An open-topped housing on top of a motor keeps its capacitors and terminals dry to IP44. Let x run from the motor's centre line and y rearward from its front face. M4 screws hold it down at (±30, 10), (±30, 70), (±9, 47) and (16, 88), and wires rise through a 16 mm grommet at (−12, 16). Two capacitors lie along y from 4.5 to 94.5 mm at x = ±60.5; their clips are rings of 24.6 mm outside radius, centred 21.1 mm above the inside floor. The lid's M4 screws stand at x = ±90, y = −9 and 111. The underside of its rim is 38.3 mm above the underside of the housing's floor, with a foam seal between rim and housing; inside the rim the lid is raised by 9 mm, which clears the clips. The rear wall takes an M20 cable gland and an overload switch with an 11 mm neck. Beyond 38 mm from the centre line, 10 mm is free below. Annual need is 50,000.

A box drawn from one sheet has no corner joints to seal, and this volume pays for the tools. I use 0.8 mm DC01 steel, drawn twice, trimmed, pierced and powder-coated.

- The clips reach 24.6 − 21.1 = 3.5 mm below the floor, so a trough 3.5 mm deep runs down each side. The clips rest in them.
- The clips also reach 85.1 mm from the centre line. A mouth 175 mm wide just clears them.
- At 117 mm long, the box leaves room for wires in front of the capacitors.
- Corners of 9 mm radius and leaning side walls help the draw.
- A flange round the mouth carries the seal. At each lid screw a neck rises 1.3 mm from it. The neck gives 2.1 mm of M4 thread in thin sheet, and it stops the lid at 38.3 mm, so the seal cannot be crushed.
- The holes for gland and switch are 20.2 and 11.2 mm.

CAD program (FreeCAD, mm):

```python
"""Box. The origin is the middle of the floor's underside, 51 mm behind the motor's front face; z points up."""

import math

import FreeCAD as App
import Part
from FreeCAD import Vector

DECK_Z = 164.5
FLOOR_SCREWS = [(x, y) for x in (-30, 30) for y in (10, 70)]
LEAD_X = -12
LEAD_Y = 16
EARTH_AT = (16, 88)
SHEET = 0.8
BOX_Y, BOX_W, BOX_D, BOX_H, BOX_R = 51, 175, 117, 37, 9
FLOOR_W, TROUGH_X, TROUGH_DEEP, TROUGH_R, BOX_TAPER = 90, 54, 3.5, 24, 2
LID_W = 191
LID_D = 131
LID_SCREW_X = 90
LID_SCREW_Y = 60
SPACER_T = 2
LID_SEAT_H = 1.3
LID_SEAT_D = 5.1
BLOCK_Y = 47
STUD_PITCH = 18
GLAND_X, GLAND_Z, GLAND_D, BREAKER_X, BREAKER_Z, BREAKER_D, GROMMET_D = 16, 188.3, 20, -18, 191, 11, 16
M4_HOLE = 4.5
BOX_Z = DECK_Z + SPACER_T
FLANGE_W, FLANGE_D = LID_W - 2 * SHEET - 1, LID_D - 2 * SHEET - 1
BLOCK_SCREWS = [(x, BLOCK_Y) for x in (-STUD_PITCH / 2, STUD_PITCH / 2)]
DECK_SCREWS = [*FLOOR_SCREWS, *BLOCK_SCREWS, EARTH_AT]
LID_SCREWS = [(i * LID_SCREW_X, j * LID_SCREW_Y) for i in (-1, 1) for j in (-1, 1)]


def outline(corners, y):
    points = [Vector(c[0], y, c[1]) for c in corners]
    ends, arcs = [], []
    for i, corner in enumerate(corners):
        point = points[i]
        if len(corner) == 2:
            ends.append((point, point))
            arcs.append(None)
            continue
        radius = corner[2]
        before = (points[i - 1] - point).normalize()
        after = (points[(i + 1) % len(points)] - point).normalize()
        half_angle = before.getAngle(after) / 2
        reach = radius / math.tan(half_angle)
        start, end = point + before * reach, point + after * reach
        middle = point + (before + after).normalize() * (radius / math.sin(half_angle) - radius)
        ends.append((start, end))
        arcs.append(Part.Arc(start, middle, end).toShape())
    edges = []
    for i, arc in enumerate(arcs):
        edges.append(Part.LineSegment(ends[i - 1][1], ends[i][0]).toShape())
        if arc:
            edges.append(arc)
    return Part.Face(Part.Wire(edges))


def tub(inset):
    """The drawn form under a slab: the outside (inset 0) or the inside (inset one sheet)."""
    top = BOX_H - SHEET + inset
    half = [(FLOOR_W / 2 + 0.2 * inset, inset, 20 + inset), (TROUGH_X + 0.2 * inset, inset - TROUGH_DEEP, 20 - inset),
            (BOX_W / 2 - BOX_TAPER - inset, inset - TROUGH_DEEP, TROUGH_R - inset), (BOX_W / 2 - inset, top)]
    depth = BOX_D - 2 * inset
    profile = outline(half + [(-u, *rest) for u, *rest in reversed(half)], -depth / 2)
    form = profile.extrude(Vector(0, depth, 0))
    end_edges = [e for e in form.Edges if abs(e.CenterOfMass.y) > 1 and e.CenterOfMass.z < top - 1]
    form = form.makeFillet(BOX_R - inset, end_edges)
    slab_w, slab_d = LID_W + 40, LID_D + 40
    slab = Part.makeBox(slab_w, slab_d, 20, Vector(-slab_w / 2, -slab_d / 2, top))
    form = form.fuse(slab).removeSplitter()
    rim = [e for e in form.Edges
           if abs(e.CenterOfMass.z - top) < 0.01
           and abs(e.CenterOfMass.x) < BOX_W / 2 + 1 and abs(e.CenterOfMass.y) < BOX_D / 2 + 1]
    return form.makeFillet(2 * SHEET + inset, rim)


FLOOR_HOLES = [(x, y - BOX_Y) for x, y in DECK_SCREWS]
WALL_HOLES = [(GLAND_X, GLAND_Z - BOX_Z, GLAND_D + 0.2), (BREAKER_X, BREAKER_Z - BOX_Z, BREAKER_D + 0.2)]


def drill(x, y, radius):
    return Part.makeCylinder(radius, 3 * BOX_H, Vector(x, y, -BOX_H))


box = tub(0).cut(tub(SHEET))

# necks, drawn as closed bubbles and then opened, carry the threads and the lid
necks = [Part.makeCylinder(LID_SEAT_D / 2, LID_SEAT_H, Vector(x, y, BOX_H)) for x, y in LID_SCREWS]
box = box.fuse(necks).removeSplitter()

flange = Part.makeBox(FLANGE_W, FLANGE_D, 3 * BOX_H, Vector(-FLANGE_W / 2, -FLANGE_D / 2, -BOX_H))
flange = flange.makeFillet(4, [e for e in flange.Edges if e.BoundBox.ZLength > BOX_H])
box = box.common(flange)

holes = [drill(x, y, 2) for x, y in LID_SCREWS]  # M4
holes += [drill(x, y, M4_HOLE / 2) for x, y in FLOOR_HOLES]
holes.append(drill(LEAD_X, LEAD_Y - BOX_Y, GROMMET_D / 2))
for x, z, d in WALL_HOLES:
    holes.append(Part.makeCylinder(d / 2, 4, Vector(x, BOX_D / 2 - 2, z), Vector(0, 1, 0)))

result = box.cut(holes).removeSplitter()
Part.show(result)
```
